The left side rail of a folding chair's seat joins two 28 mm thick cross rails, 290 mm apart. Measure from its rear end and inner edge. A chair leg passes beside it, so over the first 65 mm it may be at most 46 mm wide. Farther forward, an armrest post bolts to its outer edge, which must lie 98 mm out; the bolt is at 255 mm, at mid-thickness. That wood screw is 8 mm thick and enters 69 mm, the first 15 mm as plain shank.

The post presses down with up to 1,040 N. The seat rests on a leg tip under the front joint, 17 to 45 mm out. A hinge bracket on the sitting face needs two 4 × 25 mm screws, at (12, 30) and (28, 18). Outdoors; 2,000 a year, plus mirror images.

The post stands well outboard of the leg tip that supports it, so the front joint is twisted as well as pressed. I therefore give the front end a tenon 70 mm wide and the rear end one of 32 mm. Both are 10 mm thick and 18 long, with round ends to suit routed mortises.

The rail is profiled from 28 mm beech with its grain lengthwise. It is 45 mm wide for the first 70 mm, past the leg, then sweeps out in one arc to 98 mm. The arc avoids a sharp inside corner, where the wide part could split off along the grain.

The bolt hole is 8 mm for the first 16 mm, so the plain shank bears on wood, then 6 mm down to 71 mm for the thread. The bracket's pilots are 23 mm deep. On the sitting face the edges are rounded 3 mm.

The part in OpenSCAD (millimetres):

```openscad
// Seat side rail left. The sitting face lies toward +z.

$fn = 96;
eps = 0.01;

BOARD = 28;  // planed thickness of legs, seat frame, arms and links
EASE = 2;
ROUND = 3;
TENON_T = 10;
TENON_W = 32;
TENON_L = 18;
PIVOT_D = 8;
LINK_SHANK_DEPTH = 16;
LINK_PILOT = 6;
LINK_PILOT_DEPTH = 71;
PILOT = 2.8;
BRACKET_PILOT_DEPTH = 23;
SEAT_TAIL = 50;
SEAT_DEPTH = 420;
SEAT_FRONT_W = 470;
SEAT_REAR_W = 364;
SEAT_OPENING = 274;
REAR_RAIL_W = 60;
FRONT_RAIL_W = 70;
OPENING_START = REAR_RAIL_W - SEAT_TAIL;
OPENING_L = SEAT_DEPTH - REAR_RAIL_W - FRONT_RAIL_W;
// along the side rail
WAIST_START = 70;
WAIST_END = 187;
WAIST_R = 15;
SIDE_RAIL_REAR = (SEAT_REAR_W - SEAT_OPENING) / 2;
SIDE_RAIL_FRONT = (SEAT_FRONT_W - SEAT_OPENING) / 2;
WIDE_TENON_W = 70;
SEAT_CRANK = 265;  // seat bolts to link bolts
BRACKET_HOLES = [[22, 15], [38, 27]];  // either side of the eye; in from the seat's edge
SIDE_RAIL_BOLT = [SEAT_CRANK - OPENING_START, SIDE_RAIL_FRONT, 0];

// The waist sweeps up from the rear edge, then rolls over into the front edge
waist_rise = SIDE_RAIL_FRONT - SIDE_RAIL_REAR;
sweep_r = (pow(WAIST_END - WAIST_START, 2) + pow(waist_rise, 2)) / (2 * waist_rise);
sweep_y = SIDE_RAIL_REAR + sweep_r;
crown_y = SIDE_RAIL_FRONT - WAIST_R;
sweep_angle = acos((sweep_y - crown_y) / (sweep_r + WAIST_R));
crown_x = WAIST_START + (sweep_r + WAIST_R) * sin(sweep_angle);

// Rail outline at height z, drawn in by outer along the shaped edge
// and by inner along the straight one
function outline(z, outer, inner) =
    let (sweep_n = $fn / 2, crown_n = $fn / 8)
    concat(
        [[0, inner, z], [0, SIDE_RAIL_REAR - outer, z]],
        [for (i = [0 : sweep_n])
            let (a = sweep_angle * i / sweep_n, r = sweep_r + outer)
            [WAIST_START + r * sin(a), sweep_y - r * cos(a), z]],
        [for (i = [1 : crown_n])
            let (a = sweep_angle * (1 - i / crown_n), r = WAIST_R - outer)
            [crown_x - r * sin(a), crown_y + r * cos(a), z]],
        [[OPENING_L, SIDE_RAIL_FRONT - outer, z], [OPENING_L, inner, z]]
    );

module rail_body() {
    steps = $fn / 8;
    layers = concat(
        [for (i = [0 : steps])
            let (a = 90 * (1 - i / steps))
            outline(-BOARD / 2 + EASE * (1 - sin(a)), EASE * (1 - cos(a)), 0)],
        [for (i = [0 : steps])
            let (a = 90 * i / steps, inset = ROUND * (1 - cos(a)))
            outline(BOARD / 2 - ROUND * (1 - sin(a)), inset, inset)]
    );
    n = len(layers[0]);
    last = len(layers) - 1;
    top = last * n;

    // The flat faces fan out from the front corner of the straight edge
    polyhedron(
        points = [for (layer = layers) for (p = layer) p],
        faces = concat(
            [for (i = [0 : n - 3]) [n - 1, i + 1, i]],
            [for (k = [0 : last - 1]) for (i = [0 : n - 1])
                let (
                    j = (i + 1) % n,
                    a = k * n + i,
                    b = k * n + j,
                    c = b + n,
                    d = a + n
                )
                for (triangle = [[a, b, c], [a, c, d]]) triangle],
            [for (i = [0 : n - 3]) [top + n - 1, top + i, top + i + 1]]
        ),
        convexity = 4
    );
}

// Round-edged tenon along +x, centred on the x axis
module tenon(width, length) {
    rotate([90, 0, 90])
        linear_extrude(length)
            hull()
                for (side = [-1, 1])
                    translate([side * (width - TENON_T) / 2, 0])
                        circle(d = TENON_T);
}

// Shank hole, drill-point shoulder and pilot, down from z = 0
module bolt_hole() {
    shoulder = (PIVOT_D - LINK_PILOT) / 2 / tan(118 / 2);
    rotate_extrude()
        polygon([
            [0, eps],
            [PIVOT_D / 2, eps],
            [PIVOT_D / 2, -LINK_SHANK_DEPTH],
            [LINK_PILOT / 2, -LINK_SHANK_DEPTH - shoulder],
            [LINK_PILOT / 2, -LINK_PILOT_DEPTH],
            [0, -LINK_PILOT_DEPTH]
        ]);
}

difference() {
    union() {
        rail_body();

        // rear tenon
        translate([-TENON_L, SIDE_RAIL_REAR / 2, 0])
            tenon(TENON_W, TENON_L + eps);

        // front tenon
        translate([OPENING_L - eps, SIDE_RAIL_FRONT / 2, 0])
            tenon(WIDE_TENON_W, TENON_L + eps);
    }

    translate(SIDE_RAIL_BOLT)
        rotate([-90, 0, 0])
            bolt_hole();

    for (p = BRACKET_HOLES)
        translate([p[0] - OPENING_START, SIDE_RAIL_REAR - p[1], BOARD / 2 - BRACKET_PILOT_DEPTH])
            cylinder(d = PILOT, h = BRACKET_PILOT_DEPTH + eps);
}
```
